- One pin on the motor's crank drives two wiper links, one above the other.
- Crank: 6 mm steel, 24 mm wide. Heights are from its front face; behind it, 6 mm is free.
- Lower link: ball centre at 13 mm. Its socket has a 14.15 mm seat and is open on top with a 12.3 mm hole. It is put on first, over the upper ball.
- Upper link: ball centre at 25.5 mm, in a socket with a 12.15 mm seat and a roof 3.3 mm above the centre.
- The lower joint's boot, 21 mm across, needs a flat face at 4 mm.
- Load: 1650 N sideways on either ball when one blade is frozen; 280 N at each wipe.
- Must not loosen in 1.5 million turns. 50,000 a year.

The lower socket has to pass the upper ball, so the balls differ: 12 mm above, which clears the 12.3 mm hole, and 14 mm below.

A pull on the upper ball bends everything under it, so the sections grow toward the crank. The neck is 8.5 mm between the balls and 11 mm under the lower one. At the foot of the lower neck, 1650 N x 20.3 mm gives 256 MPa. The 12 mm shank sees 248 MPa at the crank's face.

A collar 22 mm across and 4 mm thick gives the boot its face and the riveting tool something to press against. The tail is riveted to a 17 mm head, 2 mm thick, within the free 6 mm. The pin is headed from C10C, turned at its necks and plated. The top is cut flat 2.5 mm above the upper centre and leaves room for grease.

The model, in OpenSCAD:

```openscad
// Double ball.

$fn = 96;

TIER = 12.5;  // the upper ball lies so much higher than the lower one
CRANK_T = 6;
BALL_D = 12;
LOWER_BALL_D = 14;
BALL_TOP = 2.5;
BALL_H = 9;
NECK_D = 8.5;
LOWER_NECK_D = 11;
NECK_R = 1.2;
RIVET_HEAD_T = 2;
PIN_SEAT_T = 4;

seat_d = 22;
shank = 12 / 2;
head = 17 / 2;
head_r = 1;
grip = CRANK_T;
foot = -grip - RIVET_HEAD_T;

z1 = PIN_SEAT_T + BALL_H;
z2 = z1 + TIER;
top = z2 + BALL_TOP;

eps = 0.01;

// Half section above the crank's front face.
module stud_section() {
    intersection() {
        translate([0, -1]) square([seat_d, top + 1]);

        // round the inner corners at both ends of each neck
        offset(r = -NECK_R) offset(delta = NECK_R) union() {
            translate([-seat_d / 2, 0]) square([seat_d, PIN_SEAT_T]);
            translate([-LOWER_NECK_D / 2, eps]) square([LOWER_NECK_D, z1 - eps]);
            translate([0, z1]) circle(d = LOWER_BALL_D);
            translate([-NECK_D / 2, z1]) square([NECK_D, TIER]);
            translate([0, z2]) circle(d = BALL_D);
        }
    }
}

module rivet() {
    rotate_extrude()
        translate([0, foot])
            hull() {
                square([head - head_r, RIVET_HEAD_T]);
                translate([0, head_r]) square([head, RIVET_HEAD_T - head_r]);
                intersection() {
                    translate([head - head_r, head_r]) circle(r = head_r);
                    square([head, head_r]);
                }
            }
    translate([0, 0, -grip - eps]) cylinder(r = shank, h = grip + 2 * eps);
}

union() {
    rotate_extrude() stud_section();
    rivet();
}
```
